Floor of an indoor robot carrying 60 kg. Millimetres from the body's centre, y rearward. 300 a year.
- Cover around it: 304 × 457 inside, corners R15.5 front, R2.5 rear.
- Side walls, 3 thick, stand on it: inner faces x ±89, 20 long tabs at y ±150.
- Wheels 144 × 38.5 from x ±98, axle y −6; the axle itself rises to 10 below the plate's top. Slides 30 × 100 at x ±73 pass through; cables rise at x ±46.
- Battery box 64 × 150 passes through at y −4.25.
- Below: castors, M6 on 37 × 62 about (±124, ±173), into threaded pads above, 340 N each; slide cradles, M5 at x ±48, ±74, y −67, 55; box, M5 at x ±23, y −96.25, 87.75; guards, M4 at x ±108, ±126, y −97, 85.
- Above, M3: (±69, 121), (±69, 181), (±24, −128), (±46, −191), (±46, −169), (±39, −217). M4: (±138, ±116). The dock stands on top too, but its M4 screws come from below, at (±39, 220), into its own threads.

Almost everything here is a hole in the right place, so I cut one flat plate by laser and fold nothing. It is 3 mm S235: it welds well to the side walls and gives an M3 thread six pitches. The outline is 302 × 455, 1 mm clear of the cover all round.

Each side has one stepped cut-out, open to the edge. It is 150 long for the wheel, 106 for the slide, which leaves 3 mm at each end of both, and 24 for the cable. Beside the battery's 65 × 155.5 opening only 8.5 mm of plate is left at the cable notch. The welded side walls bridge that place and carry the bending.

Castor holes are 7.6 and cradle holes 6.6, wider than normal, because welds or bends lie between them and the threads they must meet. Box and guard screws come from below, so their holes are sized for clinch nuts. The M3 holes and the M4 holes at x ±138 are tapped after welding, and then the frame is coated.

The part in build123d (millimetres):

```python
"""Base plate."""

from build123d import *

SIDES = (1, -1)  # left, right
SKIN = 1.5
SHEET = 2
PLATE = 3
CLEAR = {2.5: 2.9, 3: 3.4, 4: 4.5, 5: 5.5, 6: 6.6}  # ISO 273 clearance holes
WIDE = {3: 4, 4: 5.5, 5: 6.6, 6: 7.6}  # where bends or welds lie between hole and thread
CLINCH = {3: (4.2, 6.3, 1.5), 4: (5.4, 7.9, 2), 5: (6.4, 8.7, 2)}  # self-clinching nuts: hole, body and height
NUT_HOLE = {d: nut[0] for d, nut in CLINCH.items()}


def both(*points):
    """The points, each with its mirror image across the robot's middle."""
    return [(side * x, *rest) for x, *rest in points for side in SIDES]


def grid(x, y, about=0):
    return both((x, about - y), (x, about + y))


WIDTH = 307
LENGTH = 460
SIDE_X, END_Y = WIDTH / 2, LENGTH / 2
INNER_X, INNER_Y = SIDE_X - SKIN, END_Y - SKIN
CORNER_R, CHIN_R = 4, 17
LIDAR_Y = -180
LUG_PINS = grid(138, 116)
BASE_PLAY = 1
FRAME_X = 89
FRAME_TABS, TAB_L, TAB_PLAY = (-150, 150), 20, 0.4
CASTOR_X = 124
CASTOR_Y = 173
CASTOR_HOLES = grid(18.5, 31)
AXLE_Y = -6
CRADLE_SCREWS = [(x, y) for x in (48, 74) for y in (-61, 61)]
WELL_X, WELL_Y, WHEEL_WELL_Y, LEAD_NOTCH, WELL_R = 55, 53, 75, (41, 12), 4
GUARD_SCREWS = [(x, y) for x in (108, 126) for y in (-91, 91)]
BOX_W = 64
BOX_FRONT = -84
BOX_REAR = 75.5
BOX_Y = (BOX_FRONT + BOX_REAR) / 2
BOX_INSIDE = BOX_REAR - BOX_FRONT - 2 * SHEET
BOX_PLAY = 1
BOX_SCREWS = grid(23, 92, BOX_Y)
DRIVER_Y = 151
DRIVER_SCREWS = grid(69, 30)
IMU_Y = -128
IMU_SCREWS = both((24, 0))
LIDAR_FEET = grid(46, 11)
CAMERA_Y = -205
CAMERA_FEET = both((39, -12))
DOCK_Y = 213
DOCK_SCREWS = both((39, 7))
MODULES = [Pos(0, AXLE_Y) * Rot(0, 0, turn) for turn in (0, 180)]  # left and right drive, built of the same pieces
CASTORS = [Pos(x, y) * Rot(0, 0, 180 * (y > 0)) for x, y in grid(CASTOR_X, CASTOR_Y)]  # each wheel trails toward the middle


def spots(places, points):
    """Where the points of each placed unit lie in the robot's plan."""
    return [tuple((place * Pos(p)).position)[:2] for place in places for p in points]


def shifted(points, y):
    return [(px, py + y) for px, py in points]


def shell_plan(chin=False, play=0):
    """The plan inside the cover's walls, smaller by the play on each side; chin gives it the large front corners."""
    with BuildSketch() as plan:
        Rectangle(2 * (INNER_X - play), 2 * (INNER_Y - play))
        fillet(plan.vertices().group_by(Axis.Y)[-1], CORNER_R - SKIN)
        if chin:
            fillet(plan.vertices().group_by(Axis.Y)[0], CHIN_R - SKIN - play)
    return plan.sketch


with BuildPart() as base:
    extrude(shell_plan(chin=True, play=BASE_PLAY), PLATE)
    with BuildSketch():
        with Locations((0, BOX_Y)):
            RectangleRounded(BOX_W + BOX_PLAY, BOX_INSIDE, 1.5)
        for inner, half in ((FRAME_X + PLATE, WHEEL_WELL_Y), (WELL_X, WELL_Y), LEAD_NOTCH):  # wheel, carrier and motor leads
            with Locations(*both((WIDTH / 2, AXLE_Y))):
                RectangleRounded(WIDTH - 2 * inner, 2 * half, WELL_R)
        with Locations(*both(*[(FRAME_X + PLATE / 2, y) for y in FRAME_TABS])):
            Rectangle(PLATE + TAB_PLAY, TAB_L + TAB_PLAY)
    extrude(amount=PLATE, mode=Mode.SUBTRACT)
    holes = [(WIDE[6], spots(CASTORS, CASTOR_HOLES)), (WIDE[5], spots(MODULES, CRADLE_SCREWS)), (4, LUG_PINS), (CLEAR[4], shifted(DOCK_SCREWS, DOCK_Y)),
             (NUT_HOLE[5], BOX_SCREWS), (NUT_HOLE[4], spots(MODULES, GUARD_SCREWS)),
             (3, shifted(DRIVER_SCREWS, DRIVER_Y) + shifted(IMU_SCREWS, IMU_Y) + shifted(LIDAR_FEET, LIDAR_Y) + shifted(CAMERA_FEET, CAMERA_Y))]
    for d, points in holes:
        with Locations(*points):
            Hole(d / 2)

result = base.part
```
